- Cross-tie under a short piece of shuttle track. It stands on the floor and holds two rails at their gauge.
- Rails: 120 mm high, with their tops 150 mm above the floor. Each has a 40 mm foot that points outward from a web 480 mm from the track's centre. The foot has one M6 clearance hole, 504 mm from the centre.
- Each rail must shift 2 mm either way across the track while it is set to a gauge bar, then be clamped.
- At the track's ends an end stop also stands on the sleeper, with M6 holes on its centreline at −300, 0 and 300 mm. M6 lock nuts are 7 mm high.
- Load: up to 1,220 N from the shuttle, half at each rail.
- Dry, dusty hall.
- 900 a year, all alike.

The sleeper needs a flat top for the rail feet, and room underneath for nuts while it stands on the floor. A channel with its legs down gives both. It is laser-cut from 4 mm mild steel, folded twice and powder coated.

It is 60 mm wide and 30 high, so 26 mm stay free under the top for nuts and screw heads. The legs carry each 610 N rail load straight to the floor. At 1,070 mm long it reaches 15 mm past the rail feet.

The rail holes are slots, 6.6 mm wide with 4 mm between their end centres. They give the ±2 mm for gauging, and the screws clamp the setting. Three plain 6.6 mm holes at −300, 0 and 300 take an end stop. The middle sleeper has them too, unused, so that one part serves all three places.

CAD program (CadQuery, mm):

```python
"""Sleeper. Its top lies at z = 0, and the floor at z = -30."""

import cadquery as cq

RAIL_TOP = 150
RAIL_X = 480
RAIL_H = 120
RAIL_BOLT_X = RAIL_X + 24
SLEEPER_L = 1070
SLEEPER_W = 60
SLEEPER_S = 4
SLEEPER_H = RAIL_TOP - RAIL_H
END_STOP_BOLTS = (-300, 0, 300)
ADJUST = 4
CLEAR = {2: 2.4, 3: 3.4, 4: 4.5, 5: 5.5, 6: 6.6, 8: 9}


def rounded_bar(width, top, radius):
    """A bar along x from the floor up to top, with that radius at its upper long edges."""
    return (
        cq.Workplane("XY", origin=(0, 0, -SLEEPER_H))
        .box(SLEEPER_L, width, SLEEPER_H + top, centered=(True, True, False))
        .edges("|X and >Z")
        .fillet(radius)
    )


def sleeper_holes():
    """Holes for an end stop, and the slots in which the rails are set to a gauge bar."""
    return (
        cq.Workplane("XY")
        .pushPoints([(x, 0) for x in END_STOP_BOLTS])
        .circle(CLEAR[6] / 2)
        .pushPoints([(-RAIL_BOLT_X, 0), (RAIL_BOLT_X, 0)])
        .slot2D(ADJUST + CLEAR[6], CLEAR[6])
        .extrude(-SLEEPER_S)
    )


sleeper = (
    rounded_bar(SLEEPER_W, 0, 2 * SLEEPER_S)
    .cut(rounded_bar(SLEEPER_W - 2 * SLEEPER_S, -SLEEPER_S, SLEEPER_S))
    .cut(sleeper_holes())
)

result = sleeper
```
